- Two M12 eyebolts pass through the thin top flange of an enclosure's end wall. This part lies under that flange and takes their pull to the wall's two legs.
- Load: a 150 kg unit, lifted with a factor of two on four eyes: 2 x 150 x 9.81 / 4 = 736 N. Take 750 N upward on each.
- Datum: the flange's underside, midway between the eyes.
- Eyes: 330 mm to each side, with 37 mm washers below. An M6 earth stud comes down at the datum.
- Legs: powder-coated inner faces 404.5 mm to each side. An M8 bolt passes through each, 5.5 mm outward of the eye line and 21 mm down.
- Wall: inner face 22.5 mm outward. Its vent slots, 9 to 33 mm below the datum, must stay open.
- Bent sheet all round, so hole positions scatter.
- Outdoors under a roof, in warm outlet air. Two per unit, 300 a year.

Each eye pulls 74 mm away from its leg. A flat 3 mm strip, 54 mm wide with a 16 mm hole, would see 750 x 74 / (38 x 3² / 6) = 970 MPa, so the part needs depth. I bend 3 mm galvanised sheet into an angle with a 38 mm flange along its length.

That flange hangs from the inward edge. On the outward edge it would cover the vent slots. The top reaches 19 mm outward from the eyes, enough to seat the 37 mm washers.

The ends turn down as tabs and bolt to the legs. Along the part, bending peaks where the long flange stops, 9 mm short of the leg. Taking the tab's 45 mm width there, it is 750 x 9 / (45 x 3² / 6) = 100 MPa.

The part is 0.3 mm short at each end, so it slips in between coated legs, and the bolts draw the play shut. Holes of 16 mm for the eyes and 10 mm for the leg bolts take up the scatter of the bends.

The part in FreeCAD (millimetres):

```python
"""Lifting angle. Lies under an end wall's top flange, and carries its two eyebolts to the legs, which take them in their own plane.

Drawn upside down: the origin is the brief's datum, +z points down and +x outward to the wall.
"""

import math

import FreeCAD as App
import Part
from FreeCAD import Vector

WIDTH, DEPTH, HEIGHT = 1219, 813, 965
SHEET = 2  # every bend has an inside radius of one thickness
LEG = 38
LEG_X = WIDTH / 2 - LEG / 2
VENT_Z = 942
EYE_X, EYE_Y = 585, 330
PAN_EYE_HOLE = 16
LIFT_IN, LIFT_OUT, LIFT_H = 35, 19, 38  # lifting angle, inward and outward from the eyes
LIFT_PLAY = 0.3  # at each end, so that it goes in between the coated legs; the leg bolts draw it shut
M6_HOLE = 7.5
M8_WIDE = 10
DECK_T = 3


def flange(side, reach, length, height, t=SHEET):
    """A bend and its flange for a base on z = 0; the outer face stands at `reach` toward `side` degrees."""
    y = -length / 2
    x, z = reach - 2 * t, 2 * t  # centre of the bend
    d = math.sqrt(0.5)
    outer = Part.Arc(Vector(x, y, 0), Vector(x + 2 * t * d, y, z - 2 * t * d), Vector(reach, y, z))
    inner = Part.Arc(Vector(reach - t, y, z), Vector(x + t * d, y, z - t * d), Vector(x, y, t))
    wall = Part.makePolygon([
        Vector(reach, y, z),
        Vector(reach, y, height),
        Vector(reach - t, y, height),
        Vector(reach - t, y, z),
    ])
    end = Part.LineSegment(Vector(x, y, t), Vector(x, y, 0))
    profile = Part.Wire([outer.toShape()] + wall.Edges + [inner.toShape(), end.toShape()])
    bent = Part.Face(profile).extrude(Vector(0, length, 0))
    return bent.rotated(Vector(0, 0, 0), Vector(0, 0, 1), side)


reach, width = DEPTH / 2 - SHEET - LIFT_PLAY, LIFT_IN + LIFT_OUT - 2 * DECK_T
base_length = 2 * reach - 4 * DECK_T
angle = Part.makeBox(width, base_length, DECK_T, Vector(LIFT_OUT - width, -base_length / 2, 0))
angle = angle.cut(Part.makeCylinder(M6_HOLE / 2, DECK_T))
for y in (-EYE_Y, EYE_Y):
    angle = angle.cut(Part.makeCylinder(PAN_EYE_HOLE / 2, DECK_T, Vector(0, y, 0)))

flanges = [flange(180, LIFT_IN, 2 * reach - 6 * DECK_T, LIFT_H, t=DECK_T)]
for side in (90, 270):
    end_flange = flange(side, reach, width - DECK_T, LIFT_H, t=DECK_T)
    flanges.append(end_flange.translated(Vector(LIFT_OUT - (width - DECK_T) / 2, 0, 0)))
angle = angle.multiFuse(flanges).removeSplitter()

vent_hole = Part.makeCylinder(
    M8_WIDE / 2, 2 * reach + 2, Vector(LEG_X - EYE_X, -reach - 1, HEIGHT - SHEET - VENT_Z), Vector(0, 1, 0)
)
angle = angle.cut(vent_hole)

result = angle
Part.show(result)
```
